- Holds the steering bearings of a rover's front wheel in its steering head.
- Datum: the steering axis, and z = 0 at the underside of the head's 8 mm steel floor plate.
- The plate has a bored 70 mm hole and four 9 mm holes on a 90 mm circle. M8 x 16 screws come from above.
- Two taper roller bearings, 30 x 55 x 17, back to back, their cups' backs at z = 17 and z = 34.
- Seals: 40 x 62 x 7 below the bearings, 42 x 55 x 7 directly above them. A gear turns above z = 59.
- The steering shaft's 78 mm flange turns below z = -10.
- Load: 1.7 kN upward along the axis, and 1 kN sideways at the ground, 610 mm below the bearings.
- Splash and mud from below. 50 a year.

The side force makes 610 N m. The bearings' effective centres are about 45 mm apart, so each seat takes some 13.5 kN. Both seats therefore belong in one rigid turned body. 6061 is light and quick to turn, and it leaves a 7.5 mm wall around the cups.

A 110 mm flange, 8 mm thick, lies under the floor plate. The wheel's upward load then presses it against the plate and doesn't pull on the screws. The four M8 threads are in the flange, and the 69.95 mm body locates in the bored hole.

Between the cups a 48 mm bore leaves a 17 mm long shoulder for both to seat on. The upper seal has the same 55 mm outside as the cup, so one bore, 24 mm long, takes both. The lower seal has its own 62 mm bore. The cup seats are 0.03 mm under size for a press fit. The body is bored from both ends, then anodised with its bores plugged, as a film 0.01 mm thick would narrow the cup seats by up to another 0.01 mm.

The part in FreeCAD (millimetres):

```python
"""Kingpin housing, about the steering axis.

z = 0 is the flange's underside, 8 mm below the underside of the head's floor plate.
HEAD_FLOOR, LOWER_CUP, UPPER_CUP, SEAL_Z and GEAR_Z are heights above the ground.
"""

import math
import FreeCAD as App
import Part
from FreeCAD import Vector


def polar(r, degrees):
    return Vector(r * math.cos(math.radians(degrees)), r * math.sin(math.radians(degrees)), 0)


def circle_of(count, pitch_d, first=0):
    return [polar(pitch_d / 2, first + 360 * k / count) for k in range(count)]


EDGE = 0.5  # chamfer of turned edges
CUP_UNDER = 0.03
HEAD_FLOOR = 584
HOUSING_HOLE = 70
TAPER = (30, 55, 17)  # 32006
LOWER_CUP, UPPER_CUP, SEAL_Z, GEAR_Z = 601, 618, 576, 643
HOUSING_TOP = GEAR_Z - 1 - SEAL_Z
KINGPIN_HOUSING = [(110, 0, HEAD_FLOOR - SEAL_Z), (HOUSING_HOLE - 0.05, HEAD_FLOOR - SEAL_Z, HOUSING_TOP)]
CUP_SEAT = TAPER[1] - CUP_UNDER
KINGPIN_BORE = [(62, 0, 7.5), (CUP_SEAT, 7.5, LOWER_CUP - SEAL_Z), (48, LOWER_CUP - SEAL_Z, UPPER_CUP - SEAL_Z), (CUP_SEAT, UPPER_CUP - SEAL_Z, HOUSING_TOP)]
KINGPIN_HOUSING_SCREWS = circle_of(4, 90, 45)


def drill(shape, d, points, along, depth):
    """Holes from these points on the face of the part at hand."""
    return shape.cut([Part.makeCylinder(d / 2, depth, p, along) for p in points])


def spin(corners):
    """Revolves an outline of (radius, z) about z."""
    points = [Vector(r, 0, z) for r, z in corners]
    face = Part.Face(Part.makePolygon(points + points[:1]))
    return face.revolve(Vector(0, 0, 0), Vector(0, 0, 1), 360)


def contour(steps, bore=False, edge=EDGE):
    """(radius, z) along steps of (diameter, from, to), with the edges that stand out chamfered."""
    way, points = 1 if bore else -1, []
    for k, (d, start, end) in enumerate(steps):
        free = [not 0 <= j < len(steps) or (steps[j][0] - d) * way > 2 * edge for j in (k - 1, k + 1)]
        points += [(d / 2 + way * edge, start), (d / 2, start + edge)] if free[0] else [(d / 2, start)]
        points += [(d / 2, end - edge), (d / 2 + way * edge, end)] if free[1] else [(d / 2, end)]
    return points


def turn(outside, bore):
    """A turned body along z."""
    return spin(contour(outside) + contour(bore, True)[::-1])


housing = turn(KINGPIN_HOUSING, KINGPIN_BORE)
housing = drill(housing, 8, KINGPIN_HOUSING_SCREWS, Vector(0, 0, 1), KINGPIN_HOUSING[0][2])

result = housing
Part.show(result)
```
